- Reads a vehicle's steering angle: it rolls on a fixed steel ring and turns an encoder four times as fast as the steering.
- Ring: 88 teeth, module 3, no profile shift, its axis 165 mm away.
- Datum: the shoulder of the encoder's spindle, z upward. The ring's teeth reach from z = -4 to 14.
- Spindle: 12 mm diameter, with a 4 mm key from z = 2.5 to 10.5 and a circlip groove that starts at z = 11.5.
- It carries only the encoder's drag, at up to 60 rpm, in both directions.
- Dust, and whatever grease the ring's teeth carry.
- 600 a year.

The ring fixes the teeth: module 3, and 22 of them for the 4:1 ratio. Nothing but the encoder's drag loads them, so acetal will do. It runs on steel with little or no grease and doesn't wear the ring.

The gear is turned from rod, broached and hobbed. The teeth are 8 mm wide, from z = 3.5 to 11.5, and lie wholly within the ring's face. A 23 mm hub makes the bore 11.5 mm long, which steadies a 72 mm gear on a 12 mm spindle and fills the space between shoulder and circlip. The keyway runs right through, so a broach can cut it.

Tooth play is 0.15 mm on each of gear and ring. Together that is 0.3 mm at the ring's 132 mm pitch radius, or 0.13° of steering, the error to expect on reversing.

CAD program (CadQuery, mm):

```python
"""Sensor gear."""

from math import acos, atan2, cos, degrees, hypot, pi, radians, sin, tan
import cadquery as cq


def polar(radius, angle):
    return (radius * cos(radians(angle)), radius * sin(radians(angle)))


def tip_radius(gear):
    return gear["module"] * (gear["teeth"] / 2 + 1 + gear["shift"])


KEYWAY = {4: (2.5, 1.8), 5: (3, 2.3), 6: (3.5, 2.8)}  # DIN 6885: depth in the shaft, in the hub
LEAD, EDGE = 0.5, 1  # lead-in chamfers; outer edges
PINION_TEETH = dict(module=3, teeth=22, shift=0, backlash=0.15)
PRESSURE_ANGLE, HOB_NOSE = 20, 0.3
SPINDLE_D = 12
SPINDLE_KEY = (4, 8, 17)
SENSOR_GEAR_L, SENSOR_GEAR_W, SENSOR_GEAR_HUB_R = 11.5, 8, 11.5
SENSOR_GEAR_PROFILE = [(SPINDLE_D / 2, 0, LEAD), (SENSOR_GEAR_HUB_R, 0, LEAD), (SENSOR_GEAR_HUB_R, SENSOR_GEAR_L - SENSOR_GEAR_W),
                       (tip_radius(PINION_TEETH), SENSOR_GEAR_L - SENSOR_GEAR_W, LEAD), (tip_radius(PINION_TEETH), SENSOR_GEAR_L, EDGE), (SPINDLE_D / 2, SENSOR_GEAR_L)]


def corners(profile):
    """A profile with its chamfers cut."""
    points = []
    for before, (r, z, *size), after in zip(profile[-1:] + profile, profile, profile[1:] + profile[:1]):
        if not size:
            points.append((r, z))
            continue
        for other in (before, after):
            share = size[0] / hypot(other[0] - r, other[1] - z)
            points.append((r + (other[0] - r) * share, z + (other[1] - z) * share))
    return points


def keyway(diameter, width, start, end):
    """A DIN 6885 keyway through a hub, on its +x side."""
    return (
        cq.Workplane("XY", origin=(0, 0, start))
        .box(diameter / 2 + KEYWAY[width][1], width, end - start, centered=(False, True, False))
    )


def flank(gear, tip, nose):
    """(radius, angle from the tooth's middle) up one flank: the root that a rack with that nose radius generates, then the involute."""
    module, pressure = gear["module"], radians(PRESSURE_ANGLE)
    pitch_r, half = module * gear["teeth"] / 2, (module * (pi / 2 + 2 * gear["shift"] * tan(pressure)) - gear["backlash"]) / 2
    base, depth = pitch_r * cos(pressure), module * (1.25 - gear["shift"]) - nose
    points = []
    for normal in (pi / 2, pi / 4, pressure):
        x, y = depth / tan(normal) + nose * cos(normal), pitch_r - depth - nose * sin(normal)
        points.append((hypot(x, y), degrees((depth / tan(normal) + half + depth * tan(pressure) + nose / cos(pressure)) / pitch_r - atan2(x, y))))
    for r in [points[-1][0] + (tip - points[-1][0]) * share for share in (0.12, 0.33, 0.65, 1)]:
        points.append((r, degrees(half / pitch_r + tan(pressure) - pressure - tan(acos(base / r)) + acos(base / r))))
    return points


def gear_outline(gear, tip, z):
    """Involute teeth out to that radius, the first on +x, drawn at that height."""
    side, step = flank(gear, tip, HOB_NOSE * gear["module"]), 360 / gear["teeth"]
    root, foot = side[0]
    outline = cq.Workplane("XY", origin=(0, 0, z)).moveTo(*polar(root, -foot))
    for tooth in range(gear["teeth"]):
        middle = tooth * step
        up = [polar(r, middle - angle) for r, angle in side]
        down = [polar(r, middle + angle) for r, angle in reversed(side)]
        for k in range(0, len(side) - 1, 2):
            outline = outline.threePointArc(up[k + 1], up[k + 2])
        outline = outline.lineTo(*down[0])
        for k in range(0, len(side) - 1, 2):
            outline = outline.threePointArc(down[k + 1], down[k + 2])
        outline = outline.lineTo(*polar(root, middle + step - foot))
    return outline.close()


def teeth(gear, profile):
    """The toothed bar that cuts the teeth in a blank of that profile."""
    ends = [corner[1] for corner in profile]
    return gear_outline(gear, tip_radius(gear) + 0.2, min(ends) - EDGE).extrude(max(ends) - min(ends) + 2 * EDGE)


result = (
    cq.Workplane("XZ")
    .polyline(corners(SENSOR_GEAR_PROFILE))
    .close()
    .revolve(360, (0, 0, 0), (0, 1, 0))
    .cut(keyway(SPINDLE_D, SPINDLE_KEY[0], 0, SENSOR_GEAR_L))
    .intersect(teeth(PINION_TEETH, SENSOR_GEAR_PROFILE))
)
```
